- Carries a small laser scanner above a robot's floor plate, one at each end.
- Datum: floor plate under the scanner's axis; x across the robot, y rearward.
- Scanner: 50 × 48 mm base, 0.2 kg, seat 69.65 mm above the floor. Two M4 threads underneath at x ±17.
- Floor: M5 threads at x ±54, reached from above with the scanner in place.
- At the rear only, a charging block 77.7 mm wide hangs under the scanner and must come away with it. It has M4 threads in both sides at y 12, 30.65 and 52.65 mm up. The dock presses on it with about 50 N, along y.
- Dry indoor air.
- 600 a year, with one part for both ends.

A bridge of bent strip gives the height, and leaves room for the charging block between its legs. The strip is 38 mm wide and 2.28 mm thick, in zinc-plated S235, laser cut and bent four times.

The legs stand 77.7 mm apart inside, so the block fits between them and is screwed from both sides. The dock's push runs along the strip's 38 mm width, where the legs are stiff.

The feet turn outward. Their screws lie at x ±54, outside the top's ±41 mm, so a driver reaches them past the scanner. Their holes are 6.5 mm for M5, which leaves 0.75 mm each way to square the scanner up.

Both ends use the same piece. The front one leaves the four side holes empty, which costs less than a second part to make and stock.

The model, in CadQuery:

```python
"""Scanner stool."""

import cadquery as cq

REAR_SCANNER_Y = 429
DOCK_Z = 76
CONTACT_PITCH = 22
CLEAR = {3: 3.4, 4: 4.5, 5: 5.5, 6: 6.6, 8: 9}  # ISO 273 clearance holes
FLOOR_UNDER = 28
CHASSIS_T = 6.35
FLOOR = FLOOR_UNDER + CHASSIS_T
SHEET_T = 2.28
SHEET_R = 2.5
SCANNER_Z, SCANNER_SCREWS, STOOL_SCREW, STOOL_W, STOOL_LEG = 104, [(-17, 0), (17, 0)], 54, 38, 40
DOCK_SCREW_Y = 441

top = SCANNER_Z - FLOOR
leg_in, leg_out = STOOL_LEG - SHEET_T / 2, STOOL_LEG + SHEET_T / 2

# Right half of the folded section (x, z), from the underside of the top round the foot
half = [
    (leg_in, top - SHEET_T),
    (leg_in, 0),
    (64, 0),
    (64, SHEET_T),
    (leg_out, SHEET_T),
    (leg_out, top),
]

# The edges at the bends, without those at the ends of the feet
bends = cq.selectors.BoxSelector((-leg_out - 1, -1, -1), (leg_out + 1, 1, top + 1))

result = (
    cq.Workplane("XZ")
    .polyline(half + [(-x, z) for x, z in reversed(half)])
    .close()
    .extrude(STOOL_W / 2, both=True)
    # inside, then outside of the bends
    .edges("|Y").edges(bends).edges("not(>Z or <Z)").fillet(SHEET_R)
    .edges("|Y").edges(bends).edges(">Z or <Z").fillet(SHEET_R + SHEET_T)
    # screws through the feet and the top
    .copyWorkplane(cq.Workplane("XY", origin=(0, 0, top)))
    .pushPoints([(-STOOL_SCREW, 0), (STOOL_SCREW, 0)])
    .hole(6.5)
    .pushPoints(SCANNER_SCREWS)
    .hole(CLEAR[4])
    # for the contact block; the front stool leaves them empty
    .copyWorkplane(cq.Workplane("YZ", origin=(64, 0, 0)))
    .pushPoints([
        (DOCK_SCREW_Y - REAR_SCANNER_Y, DOCK_Z - FLOOR - CONTACT_PITCH / 2),
        (DOCK_SCREW_Y - REAR_SCANNER_Y, DOCK_Z - FLOOR + CONTACT_PITCH / 2),
    ])
    .hole(CLEAR[4])
)
```
